A sewer camera's electronics sit in an open-topped metal carrier that needs a removable lid, tight against 1 bar of water; 150 a year. With x rearward from the carrier's lift pivot, its flat top face runs from x −50, where a wall rises, to 52 and is 60 mm wide, its opening runs from x −42 to 44 and is 40 mm wide with 5.5 mm corners, and M3 threads lie at x −43, 2 and 46, 26.5 mm either side of the centre line. Leads between x −33 and 42, within 18 mm of the centre line, bend up to 1.5 mm above the face, and a lamp bracket crosses 10 mm above it.

This is a small pressure lid that also has to give the leads some height. I mill it from 6061-T6 and anodise it.

It is 4 mm thick and covers the whole top face, stopping 0.5 mm short of the wall. A groove 2.6 mm wide and 1.5 mm deep follows the opening and takes a 2 mm round cord, squeezed by a quarter. Metal touches metal outside it, so the screws cannot crush the cord. All six screws stand outside the seal and need none of their own.

A 2 mm deep pocket inside the groove clears the leads. Taking the thinned plate as 44 mm wide, 1 bar gives about 0.61 × 0.1 × 44² / 2² = 30 MPa. With low-headed M3 screws the top stays clear of the lamp bracket. A 0.6 mm chamfer breaks the upper edge.

The part in build123d (millimetres):

```python
"""Carrier lid."""

import math
from build123d import *

SIDES = (-1, 1)  # left, right
CUT = Mode.SUBTRACT
LAND = 2.15  # from the wall of the carrier's opening to the middle of the cord seal
TOWER_Y = 30
CARRIER_FRONT = -58
CARRIER_REAR = 52
SHIELD_T = 8
BOARD_ROOM = (-42, 44, 20)
LID_T, LID_SCREWS = 4, [(x, s * 26.5) for x in (-43, 2, 46) for s in SIDES]
LID_ROOM, LID_ROOM_DEPTH = (-33, 42, 18), 2  # the leads bend in here, up to 1.5 above the carrier's face
CORD_GROOVES = {2: (2.6, 1.5), 1.5: (2, 1.15)}  # cord: width, depth
Z = Vector(0, 0, 1)


def outline(corners):
    """A face through corners (x, y) or (x, y, break): a positive break is a chamfer, a negative one a radius."""
    points, edges, ends = [Vector(*c[:2]) for c in corners], [], []
    for k, corner in enumerate(corners):
        here, size = points[k], corner[2] if len(corner) > 2 else 0
        back, on = (points[k - 1] - here).normalized(), (points[(k + 1) % len(points)] - here).normalized()
        half = math.radians(back.get_angle(on)) / 2
        leg = size if size >= 0 else -size / math.tan(half)
        ends.append((here + back * leg, here + on * leg))
        if size > 0:
            edges.append(Edge.make_line(*ends[-1]))
        if size < 0:
            edges.append(Edge.make_three_point_arc(ends[-1][0], here + (back + on).normalized() * -size * (1 / math.sin(half) - 1), ends[-1][1]))
    edges += [Edge.make_line(a[1], b[0]) for a, b in zip(ends, ends[1:] + ends[:1]) if (a[1] - b[0]).length > 1e-6]
    return Face(Wire(edges))


def belt(circles, grow=0):
    """The face inside a belt drawn anticlockwise round circles (x, y, r); it passes outside those with a negative r."""
    circles = [(Vector(x, y), r + grow) for x, y, r in circles]
    way = lambda a: Vector(math.cos(a), math.sin(a))
    normals = [math.atan2((q - p).Y, (q - p).X) - math.acos((r - s) / (q - p).length) for (p, r), (q, s) in zip(circles, circles[1:] + circles[:1])]
    edges = []
    for k, (centre, r) in enumerate(circles):
        a, b, (following, s) = normals[k - 1], normals[k], circles[(k + 1) % len(circles)]
        wrap = (b - a) % math.tau - (math.tau if r < 0 else 0)
        edges.append(Edge.make_three_point_arc(centre + way(a) * r, centre + way(a + wrap / 2) * r, centre + way(b) * r))
        edges.append(Edge.make_line(centre + way(b) * r, following + way(b) * s))
    return Face(Wire(edges))


def corners(x0, x1, half, r):
    """The four circles of a rounded rectangle about the x axis."""
    return [(x0 + r, r - half, r), (x1 - r, r - half, r), (x1 - r, half - r, r), (x0 + r, half - r, r)]


def groove(circles, cord=2):
    """The sketch of a cord seal's groove round an opening."""
    width = CORD_GROOVES[cord][0]
    return Face(belt(circles, LAND + width / 2).outer_wire(), [belt(circles, LAND - width / 2).outer_wire()])


def section(profile):
    """The half section of a round piece on z, from corners (diameter, z) or (diameter, z, break)."""
    return Plane.XZ * outline([(d / 2, *rest) for d, *rest in profile])


def bore(*steps, lead=0.4):
    """A stepped hole into the face z = 0, from (diameter, depth) pairs, with a lead-in."""
    profile, top = [(0, 0), (steps[0][0] + 2 * lead, 0)] if lead else [(0, 0)], lead
    for d, depth in steps:
        profile, top = profile + [(d, -top), (d, -depth)], depth
    return Solid.revolve(section(profile + [(0, -top)]), 360, Axis.Z)


def plain(d, depth):
    return bore((d, depth), lead=0)


def drill(tool, places):
    """Takes the tool's shape out of the part that is being built, at each place."""
    add([place * tool for place in places], mode=CUT)


with BuildPart() as lid:
    extrude(belt(corners(CARRIER_FRONT + SHIELD_T + 0.5, CARRIER_REAR, TOWER_Y, 3)), LID_T, dir=Z)
    chamfer(lid.faces().sort_by(Axis.Z)[-1].edges(), 0.6)
    extrude(groove(corners(*BOARD_ROOM, 5.5)), CORD_GROOVES[2][1], dir=Z, mode=CUT)
    extrude(belt(corners(*LID_ROOM, 5.5)), LID_ROOM_DEPTH, dir=Z, mode=CUT)
    drill(plain(3.4, LID_T), [Pos(x, y, LID_T) for x, y in LID_SCREWS])

result = lid.part
```
